- The part stiffens a U-shaped sheet door, 609 mm high, that wraps the nose of a cart. One sits near the upper edge and one near the lower, so 600 a year are needed.
- Datum: the door's outer front face is x 0, the centreline y 0.
- Door sheet: 1.5 mm steel. Inside faces at x 1.5 and y ±233.5, inside corners R128.5. The part is welded to it from inside.
- Hinges on the side y +, axis at x 157. On the other side a return flange begins at x 165.5.
- An upright 25 mm square tube stands against the front sheet at y +90.5, between the two parts, and takes the door's twist from them.
- Room: 40 mm inward from the sheet is free.
- Load: 100 N on the free edge with the door against its open stop, shared by both.
- Coated with the door; workshop air.

Held at its hinges and pushed at the free edge, the door wants to open its U. The moment is 100 N × 467 mm = 47 N m, or 23 N m for each rib. Material standing inward from the sheet resists this best, so the rib is a flat U lying level, 30 mm wide and 2 mm thick. Its section modulus in that direction is 2 × 30² / 6 = 300 mm³, which gives 78 MPa without counting the sheet.

It is laser-cut from flat DC01 and never bent. The cut edge itself is the template: its R128.4 corners bring the rolled door to shape when the two are welded. A strip bent round the inside would copy the door's errors.

The outer edge leaves 0.1 mm to the sheet at the weld's root. The legs end at x 160, 5.5 mm short of the return flange. The band's flat face gives the upright tube a full seat to be welded to.

The part in build123d (millimetres):

```python
"""Nose door rib. Keeps the door's curve, and leads its twist into the stile."""

from build123d import *

WIDTH = 470
CORNER = 130
SKIN = 1.5
RIB_W = 30
RIB_T = 2
RIB_END = 160
ROOT_GAP = 0.1
HALF = WIDTH / 2


def outline(points, plane=Plane.XY):
    """A closed polygon; a third number rounds that corner, or chamfers it if negative."""
    with BuildSketch() as sketch:
        with BuildLine():
            Polyline([p[:2] for p in points], close=True)
        make_face()
        for p in points:
            if len(p) == 3:
                corner = sketch.vertices().sort_by_distance((*p[:2], 0))[0]
                fillet(corner, p[2]) if p[2] > 0 else chamfer(corner, -p[2])
    face = sketch.sketch.face()
    return plane * (face if face.normal_at().Z > 0 else -face)


def folded(points, t, radius, plane):
    """The section of a bent sheet: points run along one face, the metal lies to their left; radius is each bend's inside."""
    ways = [(Vector(b) - Vector(a)).normalized() for a, b in zip(points, points[1:])]
    left = [Vector(-w.Y, w.X) for w in ways]
    radii = radius if isinstance(radius, (list, tuple)) else [radius] * (len(points) - 2)
    near, far = [points[0]], [tuple(Vector(points[0]) + left[0] * t)[:2]]
    for k, r in enumerate(radii):
        turns_left = ways[k].cross(ways[k + 1]).Z > 0
        inner = Vector(points[k + 1]) + (left[k] + left[k + 1]) * (t / (1 + left[k].dot(left[k + 1])))
        near.append((*points[k + 1], r + t * turns_left))
        far.append((inner.X, inner.Y, r + t * (not turns_left)))
    return outline(near + [points[-1], tuple(Vector(points[-1]) + left[-1] * t)[:2]] + far[::-1], plane)


inset = SKIN + ROOT_GAP
with BuildPart() as part:
    extrude(folded([(RIB_END, HALF - inset), (inset, HALF - inset), (inset, inset - HALF), (RIB_END, inset - HALF)], RIB_W, CORNER - inset - RIB_W, Plane.XY), amount=RIB_T)

result = part.part
```
